Between the shoulder and elbow of a robot arm, this link joins two aluminium collars whose shoulders face each other 391.7 mm apart and are 108 mm in outside diameter, to be met flush. Each collar has a lap 100.9 mm in diameter and 20 mm long that enters the link and is glued there, and a 4 mm cross pin, 10 mm from the shoulder and on the same side at both ends, sets its angle. The link carries a steady bending moment of 298 N m, and 454 N m in an emergency stop, while wires run through its middle; it works indoors, in dust and splashes, and 1,000 are needed a year.

A round tube resists bending alike in every direction and leaves its middle free for wires. Extruded 6063 is sawn to 391.7 mm and bored at the ends.

The outside is fixed at 108 mm, so the wall is the choice. At 4 mm, the steady 298 N m bends the tube by 0.055° over its length.

Each end is bored to 101 mm, which removes the extrusion's scatter and leaves a 0.05 mm glue gap round the lap. The seat is 21 mm deep, 1 mm more than the lap, so the collar's shoulder closes on the tube's end. There the wall is 3.5 mm, and the emergency moment gives 454,000 / 29,100 = 16 MPa.

A reamed 4 mm hole at each end takes the cross pin, which also holds the collar if the bond fails.

CAD program (build123d, mm):

```python
"""Upper arm tube."""

import math
from dataclasses import dataclass
from typing import NamedTuple
from build123d import *

ON = (Align.CENTER, Align.CENTER, Align.MIN)
PITCH = {2: 0.4, 3: 0.5, 4: 0.7, 5: 0.8, 6: 1.0, 8: 1.25, 12: 1.75}
LEAD_IN = 0.5
BEARING_PRESS = 0.01
KEY = 4
UPPER_ARM = 612.7
NECK_STEP = 1.4
FRONT_BEARING_Z = 2
BOARD = 1.6
BOARD_STANDOFF = 20
WASHER = 1.5
STAR = 2
BRAKE_LIFT = 4
BRAKE_FLAT = 0.8
MAGNET_RING = 2
MOTOR_READER = 1.5
READER_GAP = 1
TUBE_SEAT = 5
TUBE_LIP = 1
HEAT_BLOCK = (12, 36, 18)
HEAT_ANGLE = 170
GROMMET_HOLE = 5
GEAR_SCREWS = 12
BRAKE_ANGLE = 60
SOLENOID_LIFT = 1


class RingSpring(NamedTuple):
    outside: float
    bore: float
    sheet: float
    free: float
    fitted: float
    newtons: float


@dataclass(frozen=True)
class Module:
    """One size of joint. Its z runs from the housing's mouth to the cap, and its side port looks along +x."""
    name: str
    r: float  # barrel
    band: float
    port_z: float
    port_x: float
    rim: float  # above the port's axis
    rim_slant: float
    crown: float  # the cap's top, above the port's axis
    crown_slant: float
    crown_edge: float
    cap_screw_r: float
    cap_screw_angles: tuple
    pillar: float
    screw: int  # thread of the gear, output and band screws
    flange_r: float
    band_screws: int
    gear_size: int
    gear_r: float
    gear_bolt_r: float
    gear_first_screw: float
    gear_screw: int
    output_r: float
    output_bolt_r: float
    output_screw: int
    gear_z: float
    gear_length: float
    spline_rim: float
    plate: float
    floor: float
    cam: float  # width of the wave generator
    reader_angle: float
    bearing: tuple  # name, bore, outside, width, outside of the inner ring
    wave: RingSpring  # preloads the shaft's bearings
    seal: tuple  # of the shaft: outside, width
    snap_ring: tuple  # groove's diameter, radial width
    shaft_bore: float
    tube: tuple  # wire tube: diameter, wall
    stator_r: float
    air_gap_r: float
    stack: float
    winding: float
    deck: float
    star_r: float
    spring: RingSpring  # presses the brake's washers
    board_r: float
    cover_standoff: float

    neck_r = property(lambda j: j.r - NECK_STEP)
    port_mouth = property(lambda j: j.flange_r - 1.2)
    countersink = property(lambda j: 2.24 * j.screw + 0.5)
    band_screw_z = property(lambda j: j.countersink / 2 + 0.5 - j.band)
    pitch_r = property(lambda j: j.gear_size * 1.27)
    gear_angles = property(lambda j: spaced(GEAR_SCREWS, j.gear_first_screw))
    shaft_r = property(lambda j: j.bearing[1] / 2)
    seat_r = property(lambda j: (j.bearing[2] - BEARING_PRESS) / 2)
    seal_r = property(lambda j: j.seal[0] / 2)
    nose_z = property(lambda j: LEAD_IN - j.seal[1])
    tube_stop = property(lambda j: -j.seal[1] - TUBE_SEAT)
    flange_web = property(lambda j: j.tube_stop - TUBE_LIP)
    rim_cord_r = property(lambda j: j.gear_pilot_r + 1.5)
    flange_cord_r = property(lambda j: j.bearing[2] / 2 + 3.5)
    cam_seat_r = property(lambda j: j.shaft_r + 1.2)
    rotor_seat_r = property(lambda j: j.shaft_r - 0.2)
    brake_seat_r = property(lambda j: math.floor(j.spring.bore) / 2)
    magnet_seat_r = property(lambda j: j.brake_seat_r - BRAKE_FLAT - 0.1)
    magnet_r = property(lambda j: j.brake_seat_r + 9)
    magnet_z = property(lambda j: j.shaft_end - MAGNET_RING)
    gear_pilot_r = property(lambda j: j.output_r + 2)
    cam_z = property(lambda j: FRONT_BEARING_Z + j.bearing[3] + 2)
    gear_end = property(lambda j: j.gear_z + j.gear_length)
    plate_z = property(lambda j: j.gear_end + j.spline_rim)
    floor_z = property(lambda j: j.plate_z + j.plate)
    seal_top = property(lambda j: j.floor_z + j.seal[1])
    floor_top = property(lambda j: j.floor_z + j.floor)
    rear_bearing_z = property(lambda j: j.floor_z - 1.5 - j.wave.fitted - j.bearing[3])
    stack_z = property(lambda j: j.floor_z + 2 + j.winding)
    stack_top = property(lambda j: j.stack_z + j.stack)
    deck_z = property(lambda j: j.stack_top + j.winding + 3)
    deck_top = property(lambda j: j.deck_z + j.deck)
    brake_z = property(lambda j: j.deck_top + BRAKE_LIFT)
    nut_z = property(lambda j: j.brake_z + 2 * WASHER + STAR + j.spring.fitted)
    shaft_end = property(lambda j: j.board_z - MOTOR_READER - READER_GAP)
    board_z = property(lambda j: j.deck_top + BOARD_STANDOFF)
    board_top = property(lambda j: j.board_z + BOARD)
    board_flat = property(lambda j: j.stator_r + 3)
    port_grommet_x = property(lambda j: j.board_flat + GROMMET_HOLE / 2)
    cover_z = property(lambda j: j.board_top + j.cover_standoff)
    standoff_r = property(lambda j: max(j.stator_r - 5, j.star_r + 5))  # however they are turned, their corners clear the star by 1.8 or more
    pad_r = property(lambda j: j.standoff_r + 4)
    leads_r = property(lambda j: max(j.stator_r - 6, j.star_r + 5))
    wrist = property(lambda j: j.name == "Small")
    pin_r = property(lambda j: j.star_r - 0.5)
    plunger_r = property(lambda j: j.pin_r + 3)
    stator_key_z = property(lambda j: j.floor_top + 6.5)
    cooled = property(lambda j: not j.wrist)  # a wrist's bridges lose under 1 W, and need no heat block
    heat_block_at = property(lambda j: Rot(0, 0, HEAT_ANGLE) * Pos(j.star_r + 2 + HEAT_BLOCK[0] / 2, 0, j.deck_top))
    solenoid_at = property(lambda j: Rot(0, 0, BRAKE_ANGLE) * Pos(j.plunger_r, 0, j.board_top + SOLENOID_LIFT))


LARGE = Module(
    "Large", r=75.5, band=14, port_z=85, port_x=77, rim=57, rim_slant=18, crown=90, crown_slant=7, crown_edge=9,
    cap_screw_r=65.5, cap_screw_angles=tuple(range(30, 360, 60)),
    # the inside of the base and shoulder joints
    pillar=70, screw=5, flange_r=70, band_screws=16,
    gear_size=32, gear_r=71, gear_bolt_r=66, gear_first_screw=15, gear_screw=55,
    output_r=55, output_bolt_r=50, output_screw=16,
    gear_z=6.5, gear_length=35.5, spline_rim=3, plate=6, floor=9, cam=14, reader_angle=120,
    bearing=("6805", 25, 37, 7, 28.8), wave=RingSpring(36.6, 30.6, 0.4, 3.4, 1.7, 60), seal=(32, 4), snap_ring=(24.2, 2), shaft_bore=18, tube=(16, 1),
    stator_r=50, air_gap_r=35, stack=32, winding=7, deck=6, star_r=32, spring=RingSpring(45, 22.4, 1.25, 2.85, 2.4, 1140), board_r=60, cover_standoff=30)
MEDIUM = Module(
    "Medium", r=60, band=12, port_z=62, port_x=68, rim=53, rim_slant=15, crown=77, crown_slant=8, crown_edge=8,
    cap_screw_r=51, cap_screw_angles=tuple(range(45, 360, 90)),
    # the inside of the elbow joint
    pillar=45, screw=4, flange_r=55.5, band_screws=16,
    gear_size=25, gear_r=55.5, gear_bolt_r=51, gear_first_screw=0, gear_screw=40,
    output_r=42.5, output_bolt_r=38.5, output_screw=12,
    gear_z=5.5, gear_length=25.5, spline_rim=2.5, plate=5, floor=7, cam=10, reader_angle=105,
    bearing=("6804", 20, 32, 7, 23.8), wave=RingSpring(31.6, 26.4, 0.4, 3, 1.6, 50), seal=(26, 4), snap_ring=(19.2, 1.75), shaft_bore=14, tube=(12, 1),
    stator_r=42.5, air_gap_r=30, stack=23, winding=6, deck=5, star_r=27, spring=RingSpring(35.5, 18.3, 0.9, 2.05, 1.6, 625), board_r=53, cover_standoff=20)


class Tube(NamedTuple):
    r: float
    wall: float


class Collar(NamedTuple):
    """The flared end of an arm tube, which plugs into a port of that module's size."""
    module: Module
    tube: Tube
    flare: float
    pin_angle: float = 180  # of the cross pin through tube and lap


UPPER_TUBE = Tube(54, 4)
TUBE_LAP, TUBE_SKIM = 20, 0.5  # bonded lap of the collars
SHOULDER_COLLAR, ELBOW_COLLAR = Collar(LARGE, UPPER_TUBE, 34), Collar(MEDIUM, UPPER_TUBE, 16)
UPPER_TUBE_LENGTH = UPPER_ARM - sum(c.module.port_x + c.module.band + c.flare for c in (SHOULDER_COLLAR, ELBOW_COLLAR))


def polar(r, angle, z=0):
    return (r * math.cos(math.radians(angle)), r * math.sin(math.radians(angle)), z)


def spaced(count, first=0):
    return [first + k * 360 / count for k in range(count)]


def outline(points, plane=Plane.XZ):
    """A closed outline. A third number rounds that corner if positive, and chamfers it if negative."""
    with BuildSketch(plane) as sketch:
        Polygon(*[p[:2] for p in points], align=None)
        for x, y, size in (p for p in points if len(p) == 3):
            corner = sketch.vertices().sort_by_distance((x, y, 0))[0]
            if size > 0:
                fillet(corner, size)
            else:
                chamfer(corner, -size)
    return sketch.sketch


class Holes(NamedTuple):
    """Like holes: their mouths, the way in, and how they are finished."""
    at: list
    along: tuple
    d: float
    depth: float
    kind: str = "drill"  # drill, tap or ream
    through: bool = True
    counterbore: tuple = (0, 0)
    countersink: float = 0
    fine: float = 0

    pitch = property(lambda h: h.fine or PITCH[h.d])
    drill_d = property(lambda h: round((h.d - h.pitch) * 10 + 0.01) / 10 if h.kind == "tap" else h.d - 0.2 * (h.kind == "ream"))
    drill_depth = property(lambda h: h.depth + (0 if h.through or h.kind == "drill" else 3 * h.pitch if h.kind == "tap" else 1))


def cut_holes(*sets):
    """Cuts the holes from the piece that is being built."""
    for h in sets:
        with Locations(*[Plane(p, z_dir=h.along) for p in h.at]):
            Cylinder(h.d / 2, h.depth, align=ON, mode=Mode.SUBTRACT)
            if h.drill_depth > h.depth:
                Cylinder(h.drill_d / 2, h.drill_depth, align=ON, mode=Mode.SUBTRACT)
            if h.counterbore[0]:
                Cylinder(h.counterbore[0] / 2, h.counterbore[1], align=ON, mode=Mode.SUBTRACT)
            if h.countersink:
                Cone(h.countersink / 2, 0.5, h.countersink / 2 - 0.5, align=ON, mode=Mode.SUBTRACT)


def turned(section, *holes):
    with BuildPart() as piece:
        revolve(outline(section), Axis.Z)
        cut_holes(*holes)
    return piece.part


def cross_pin_hole(r, angle, z, depth):
    """A flush dowel through tube and lap sets the collar's angle while the glue cures, and holds it if the bond fails."""
    return Holes([polar(r, angle, z)], polar(-1, angle), KEY, depth, "ream")


def tube_holes(tube, length):
    return [cross_pin_hole(tube.r, SHOULDER_COLLAR.pin_angle, z, tube.wall) for z in (TUBE_LAP / 2, length - TUBE_LAP / 2)]


def tube_section(tube, length):
    bore, seat = tube.r - tube.wall, tube.r - tube.wall + TUBE_SKIM
    return [(seat, 0, -LEAD_IN), (tube.r, 0), (tube.r, length), (seat, length, -LEAD_IN), (seat, length - TUBE_LAP - 1),
            (bore, length - TUBE_LAP - 2), (bore, TUBE_LAP + 2), (seat, TUBE_LAP + 1)]


result = turned(tube_section(UPPER_TUBE, UPPER_TUBE_LENGTH), *tube_holes(UPPER_TUBE, UPPER_TUBE_LENGTH))
```
